- The rear wall of a sheet-metal pedestal under a console desk, by which the pedestal hangs on the console's frame.
- Datum: the plate's lower edge and vertical centre line, seen from the front.
- Room: 228 mm wide, 647 mm high between plinth and desk. The pedestal's thin side walls are welded to its front face, flush with both edges.
- Frame behind: two level tubes. M6 × 12 screws come forward through their 3 mm walls at −69 and +31 mm, at heights 11 and 490 mm.
- In front: a 3.5 kg display tube on a 3 mm foot, with M4 × 8 screws at ±70 mm, height 552 mm. Its cable passes to the rear at about 402 mm.
- A user may push down with 200 N, 350 mm in front.
- 60 a year.

The frame's screws arrive from behind and the display's from the front, and nobody can hold a nut inside the closed pedestal. So the plate itself is tapped, and the threads set its thickness. In 3.04 mm of DC01 an M6 has three turns and an M4 more than four. The 1.52 mm of ordinary panel sheet would leave an M6 one and a half.

The push gives 200 × 350 / 479 = 146 N of pull at the upper pair of screws. They sit off centre, so the nearer one takes 0.69 × 146 = 101 N, or 267 N if the push is at the pedestal's edge. Three turns hold that easily.

The plate is a flat laser-cut rectangle, 228 × 647 mm, tapped and powder-coated after welding. With no folds, its edges line up with the side walls for the weld. A 30 mm hole on the centre line at 402 mm lets the display's cable through with its connector, 150 mm below the tube's axis. Unlined, the hole's edge can chafe the cable, even when coated. So it is lined after coating with push-on edging for 3 mm sheet, slotted to bend round so small a hole; at 2 mm thick, that leaves 26 mm for the connector.

The part in OpenSCAD (millimetres):

```openscad
// Pedestal back, drawn where it stands in the console: x from the console's middle, z from the floor, front toward -y.
// The plate's centre line is at x = 399, its lower edge at z = 78.

$fn = 96;

SHEET = 1.52;
CONSOLE_Y = [270, 800];
CONSOLE_Z = [78, 1130];
DESK_Z = [725, 750];
KNEE_SEAM = 560;
PEDESTAL_X = [285, 513];
BAR = 38.1;
DECK_T = 3.04;
PLINTH_Z = 62;
BAR_Z = [PLINTH_Z + BAR / 2, DESK_Z[0] - BAR / 2];
RECORDING_TUBE = [(PEDESTAL_X[0] + PEDESTAL_X[1]) / 2, 630];  // x, z
PEDESTAL_BOLTS = [for (x = [330, 430], z = [BAR_Z[0] + 8, KNEE_SEAM + 8]) [x, z]];
RECORDING_SCREWS = [for (x = [-70, 70]) RECORDING_TUBE + [x, 0]];

// Round holes of diameter d at each (x, z).
module bore(d, places) {
    for (place = places)
        translate(place) circle(d = d);
}

// The sheet's outline, seen from the front.
module profile() {
    difference() {
        translate([PEDESTAL_X[0], CONSOLE_Z[0]])
            square([PEDESTAL_X[1] - PEDESTAL_X[0], DESK_Z[0] - CONSOLE_Z[0]]);
        bore(30, [RECORDING_TUBE + [0, -150]]);  // for the display's cable; lined with push-on edging after coating
        bore(6, PEDESTAL_BOLTS);
        bore(4, RECORDING_SCREWS);
    }
}

translate([0, CONSOLE_Y[0] + SHEET, 0])
    rotate([90, 0, 0])
        linear_extrude(DECK_T) profile();
```
